This housing is the swinging arm of a robot's left drive wheel. Datum: pivot axis at the housing's inboard face; x rearward, y up, z outboard.
- Motor on the pivot axis, inboard: can 24.4 x 30.8 mm, two M3 holes 17 mm apart.
- Idler pins, 2 mm, at (9.8, 3.8), (21.6, 6.1) and (35.1, 6.2). Gears fill z 2.3 to 12.7; the largest radius is 11.3 mm.
- Axle at (49.9, 3.5) in a ball bearing 8 x 16 x 5 mm. The tyre runs 0.7 mm inboard of the housing.
- A chassis saddle of 27.9 mm bore, at about z −23.5 to −21.5, carries the pivot.
- A cover closes the housing at z 13. Its 8 mm stub, on the pivot axis at z 17.9 to 20.9, is the arm's second journal and turns in an 8.3 mm bore outboard.
- A spring pulls rearward with 5.9 N at (−7.7, 33.5).
- A fixed roof at y 21 stops upward travel. The spring's lever passes through a slot in it, x −12.5 to 8.8 and z 8.4 to 13.6, whose rear end stops the wheel's drop. Wheel load is 9 N, 45 N when set down hard.
- 50,000 a year.

Motor, pivot, gears and bearing must hold their places to each other, so one moulding carries them all. ABS is stiff enough and can be heat-staked.

The motor sits in a sleeve whose end, 27.6 mm across, is itself the journal in the saddle. The stub on the cover is the other journal and keeps the arm from tipping in the narrow saddle, so no separate pivot is needed.

The bearing presses into a 15.9 mm seat from inboard. Three lugs are staked over its outer ring, so the wheel can't pull it out.

A hard landing puts 45 N on the axle. The up-stop is a screw boss at x 46, only 4 mm from the axle along the arm, so the arm hardly bends lengthwise. The tyre lies further inboard than the stop, though, and still twists it.

The spring's lever is 7 mm wide and 4 mm thick. At its root, 19 mm below the eye, it sees about 110 N·mm, or 3.4 MPa. That is low enough for a load that never lets go.

Side walls are 1.7 mm and the floor is 2 mm.

The part in build123d (millimetres):

```python
"""Left gear case."""

from functools import cache
from math import acos, asin, atan2, cos, degrees, dist, radians, sin, tan
from build123d import *

WALL = 2.0
LEAD_IN = 0.3
DRAFT, SHALLOW = 0.5, 25.0  # shallow walls take twice the draft
CLEAR = 3.2
SMALL_BOSS = 5.0
SMALL_PILOT = 1.7
PIN_FIT = 1.97
TYRE_R = 32.5
ARM = 50.0
PIVOT_Z = 29.0
ARM_X = 113.0
CASE_DEPTH = 13.0
ARM_RISE = degrees(asin((TYRE_R - PIVOT_Z) / ARM))
WELL_X = (91.5, 131.0)
SLEEVE_R = 13.8
AXLE_BULGE = 13.9  # radius of the gear case round the axle
ROOF_Z = 50.0
CASE_BOSSES = [(-10, -6.5), (40.5, -9.3), (46, ROOF_Z - PIVOT_Z - SMALL_BOSS / 2)]  # the last is the up-stop
LEVER, LEVER_W, LEVER_T, LEVER_ANGLE = 34.4, 7.0, 4.0, 103.0  # the spring's lever
EYE_D = 2.5
MOTOR_D = 24.4
MOTOR_HOLES = 17.0
MOTOR_CLOCK = 150  # of the wheel motor's screws
PINION = 12
FINE = 0.5
COARSE = 0.7
WHEEL_STAGES = [(FINE, 30), (FINE, 36), (FINE, 42), (COARSE, 31)]  # 67.8 to 1
LEVELS = [(2.3, 6.3), (6.7, 9.5), (9.9, 12.7)]  # of the gears over the case's inboard face
BEARING_D = 16.0
BEARING_W = 5.0
CUT = Mode.SUBTRACT


def polar(r, angle, centre=(0, 0)):
    return (centre[0] + r * cos(radians(angle)), centre[1] + r * sin(radians(angle)))


def lean(height):
    return height * tan(radians(DRAFT))


def heading(a, b):
    return degrees(atan2(b[1] - a[1], b[0] - a[0]))


def centres(stage):
    return stage[0] * (PINION + stage[1]) / 2


def wheel_shafts():
    """Motor, three idlers and axle, measured rearward and upward from the pivot."""
    a1, a2, a3, a4 = map(centres, WHEEL_STAGES)
    first = polar(a1, 21)
    second, axle = polar(a2, 11, first), polar(ARM, ARM_RISE)
    span = dist(second, axle)
    third = polar(a3, heading(second, axle) + degrees(acos((a3**2 + span**2 - a4**2) / (2 * a3 * span))), second)
    return [(0, 0), first, second, third, axle]


WHEEL_SHAFTS = wheel_shafts()
SPRING_EYE = polar(LEVER, LEVER_ANGLE)


def discs(points, d):
    with BuildSketch() as s:
        with Locations(*points):
            Circle(d / 2)
    return s.sketch


def disc(d, x=0.0, y=0.0):
    return discs([(x, y)], d)


def oblong(x0, x1, y0, y1, r=0.0):
    with BuildSketch() as s:
        with Locations(((x0 + x1) / 2, (y0 + y1) / 2)):
            RectangleRounded(x1 - x0, y1 - y0, r) if r else Rectangle(x1 - x0, y1 - y0)
    return s.sketch


def outline(points):
    """A polygon; a third number rounds that corner."""
    with BuildSketch() as s:
        with BuildLine():
            Polyline(*[p[:2] for p in points], close=True)
        make_face()
        for x, y, r in (p for p in points if len(p) > 2):
            fillet(s.vertices().sort_by_distance((x, y, 0))[0], r)
    return s.sketch


def link(a, ra, b, rb):
    """Two circles and the tangents between them."""
    line, side = heading(a, b), degrees(acos((ra - rb) / dist(a, b)))
    with BuildSketch() as s:
        with BuildLine():
            ThreePointArc(polar(ra, line + side, a), polar(ra, line + 180, a), polar(ra, line - side, a))
            Line(polar(ra, line - side, a), polar(rb, line - side, b))
            ThreePointArc(polar(rb, line - side, b), polar(rb, line, b), polar(rb, line + side, b))
            Line(polar(rb, line + side, b), polar(ra, line + side, a))
        make_face()
    return s.sketch


def ringed(sketch, count, start=0.0):
    with BuildSketch() as s:
        with PolarLocations(0, count, start):
            add(sketch)
    return s.sketch


def taper(sketch, z0, z1, mode=Mode.ADD, angle=None, on=Plane.XY):
    """Extrudes with draft: true size at z0 and narrower at z1, or wider if the angle is negative."""
    if angle is None:
        angle = DRAFT if abs(z1 - z0) > SHALLOW else 2 * DRAFT
    prisms = []
    for face in sketch.faces():
        prism = Solid.extrude(face.moved(Pos(0, 0, z0)), (0, 0, z1 - z0))
        if angle:
            sides = [f for f in prism.faces() if abs(f.normal_at().Z) < 1e-6]
            prism = prism.draft(sides, Plane((0, 0, z0), z_dir=(0, 0, z1 - z0)), angle)
        prisms.append(prism.moved(on.location if isinstance(on, Plane) else on))
    add(prisms, mode=mode)


def straight(sketch, z0, z1, mode=Mode.ADD, on=Plane.XY):
    taper(sketch, z0, z1, mode, 0, on)


def holes(points, d, z0, z1, on=Plane.XY):
    straight(discs(points, d), z0, z1, CUT, on)


def turned(profile, mode=Mode.ADD):
    """Revolves (r, z) or (r, z, corner radius) points about z."""
    revolve(outline(profile).moved(Plane.XZ.location), Axis.Z, mode=mode)


@cache
def spun(*profile):
    with BuildPart() as form:
        turned(profile)
    return form.part


def bores(points, d, mouth, end, narrowing=0.0):
    """Holes from the face at mouth, each with a lead-in chamfer."""
    lead = LEAD_IN if end > mouth else -LEAD_IN
    with Locations(*points):
        add(spun((0, mouth), (d / 2 + LEAD_IN, mouth), (d / 2, mouth + lead), (d / 2 - narrowing, end), (0, end)), mode=CUT)


def pilots(points, d, mouth, end):
    """Drafted holes for thread-forming screws."""
    bores(points, d + 0.1, mouth, end, 2 * lean(abs(end - mouth)))


def case_outline(by=0.0):
    return link((0, 2), 12.6 + by, WHEEL_SHAFTS[3], 13.6 + by) + disc(2 * (SLEEVE_R + 1.2 + by)) + disc(2 * (AXLE_BULGE + by), *WHEEL_SHAFTS[4])


def motor_screws(clock=0):
    return [polar(MOTOR_HOLES / 2, clock + a) for a in (0, 180)]


PIN_FOOT = [2.1, 2.1, -0.5]


@cache
def make_left_gear_case(staked=True):
    """Three lugs are moulded upright and heat-staked over the bearing."""
    _, first, second, third, axle = WHEEL_SHAFTS
    lug_r, lug_h = (7.2, 0.7) if staked else (8.5, 1.5)
    step, end = WELL_X[0] + 0.1 - ARM_X, WELL_X[0] - 3 - ARM_X
    seats = [LEVELS[1][0] - 0.2, LEVELS[1][0] - 0.25, LEVELS[0][0] - 0.15]  # on which the idlers run
    with BuildPart() as case:
        taper(case_outline(), CASE_DEPTH, 0)
        taper(case_outline(-1.7), CASE_DEPTH, WALL, CUT)
        taper(discs(CASE_BOSSES[1:], SMALL_BOSS), CASE_DEPTH, 0)
        taper(discs(CASE_BOSSES[:1], SMALL_BOSS + 0.4), 1, CASE_DEPTH)
        taper(link(polar(15, LEVER_ANGLE), LEVER_W / 2, SPRING_EYE, LEVER_W / 2) - case_outline(-1), CASE_DEPTH, CASE_DEPTH - LEVER_T)
        taper(disc(EYE_D, *SPRING_EYE), CASE_DEPTH, 0, CUT, -2 * DRAFT)
        taper(disc(2 * SLEEVE_R + 1.8), 0, step)
        taper(disc(2 * SLEEVE_R), step, end)
        taper(disc(MOTOR_D + 0.1), 0, end, CUT, -0.8)
        taper(disc(BEARING_D + 4, *axle), 0, -BEARING_W)
        holes([axle], BEARING_D - 0.08, -BEARING_W, 0)
        bores([axle], BEARING_D + 0.2, -BEARING_W, -2.8, 0.12)
        holes([axle], 12, 0, WALL)
        straight(ringed(oblong(lug_r, 9.6, -1.8, 1.8), 3).moved(Pos(*axle)), -BEARING_W, -BEARING_W - lug_h)
        taper(disc(5, *first), WALL, seats[0])
        taper(disc(5, *second), WALL, seats[1])
        straight(disc(5, *third), -2, seats[2])
        for shaft, seat, foot in zip(WHEEL_SHAFTS[1:4], seats, PIN_FOOT):
            bores([shaft], PIN_FIT, seat, foot)
        holes([(0, 0)], 7.6, -1, WALL)
        holes(motor_screws(MOTOR_CLOCK), CLEAR, -1, WALL)
        pilots(CASE_BOSSES, SMALL_PILOT, CASE_DEPTH, WALL)
    return case.part


result = make_left_gear_case()
```
